Pom-poms 35 to 42 mm across, 12 g in all, roll down a funnel-shaped chute on a small robot. This part is the chute's floor. It lies between a metal frame below and two plastic rails above.

Datum: the middle of the axle at the chute's upper end; u down the chute, v across.
- Rails, 7.4 mm wide: one from (8, −86) at +28° to u, 96 mm between its end holes; one from (28, 70.5) at −37°, 64 mm. Each is pinned at its first hole to a block below, with nothing between.
- Sleeves 4.8 mm across pass through at (50.4, −63.5), (85.7, −44.7) and (72.7, 36.8).
- A servo stands through the floor from u 88 to 111 and v 29 to 46: keep 3 mm away. It swings a paddle, which passes close to the floor's corner between the servo and the outlet: clear that too.
- The floor reaches the axle, and at least u 115 at the outlet.
- It adds next to no weight and is cheap to replace. One a year.

The load is 0.12 N, and the rails and frame already carry the structure, so the floor only has to close the area. I cut it from flat 0.2 mm card. It may sag a little between its supports, which rolling pom-poms tolerate.

The outline follows the rails' outer edges, so both rails hold the card down along their length. It starts at each rail's second hole, which leaves the first free to sit directly on its block. Three 4.9 mm holes let the sleeves through to the frame; the screws then clamp metal and do not crush the card.

At the top, a lip 123 mm wide passes over the axle to u −3. At the outlet the card runs to u 122, and its corner is cut back in four short edges to clear the servo and its paddle.

The model, in CadQuery:

```python
"""Tray floor. x is u and y is v; z = 0 is the card's underside, 3.9 mm above the axle's centre line."""

import cadquery as cq

PITCH = 8
BEAM_W = 7.4
HOLE = 4.9
CARD = 0.2
NEAR_RAIL, NEAR_TURN, FAR_RAIL, FAR_TURN = (PITCH, -86), 28, (28, 70.5), -37
NEAR_SCREWS, FAR_SCREWS = (6, 11), (7,)  # holes of the rails
FLOOR_FRONT, FLOOR_REAR, FLOOR_LIP, FLOOR_OUTLET, FLOOR_SHOULDER = -3, 122, (-58, 65), (-22, -3), (10, 22)
FLOOR_NOTCH = [(112, 9), (101, 20), (86, 26)]  # clears the paddle and its servo


def xy(place):
    return place.toTuple()[0][:2]


NEAR = cq.Location((*NEAR_RAIL, PITCH), (0, 0, 1), NEAR_TURN)
FAR = cq.Location((*FAR_RAIL, PITCH), (0, 0, 1), FAR_TURN)
RAIL_SCREWS = [
    xy(rail * cq.Location((k * PITCH, 0, 0))) for rail, holes in ((NEAR, NEAR_SCREWS), (FAR, FAR_SCREWS)) for k in holes
]

edge = BEAM_W / 2
near = [xy(NEAR * cq.Location((k * PITCH, y, 0))) for k, y in ((1, edge), (1, -edge), (15, -edge))]
far = [*FLOOR_NOTCH, *[xy(FAR * cq.Location((k * PITCH, y, 0))) for k, y in ((8, edge), (1, edge), (1, -edge))]]
near_lip, far_lip = [[(FLOOR_FRONT, v), (u, v)] for u, v in zip(FLOOR_SHOULDER, FLOOR_LIP)]

result = (
    cq.Workplane("XY")
    .polyline([*near_lip, *near, *[(FLOOR_REAR, v) for v in FLOOR_OUTLET], *far, *far_lip[::-1]])
    .close()
    .pushPoints(RAIL_SCREWS)
    .circle(HOLE / 2)
    .extrude(CARD)
)
```
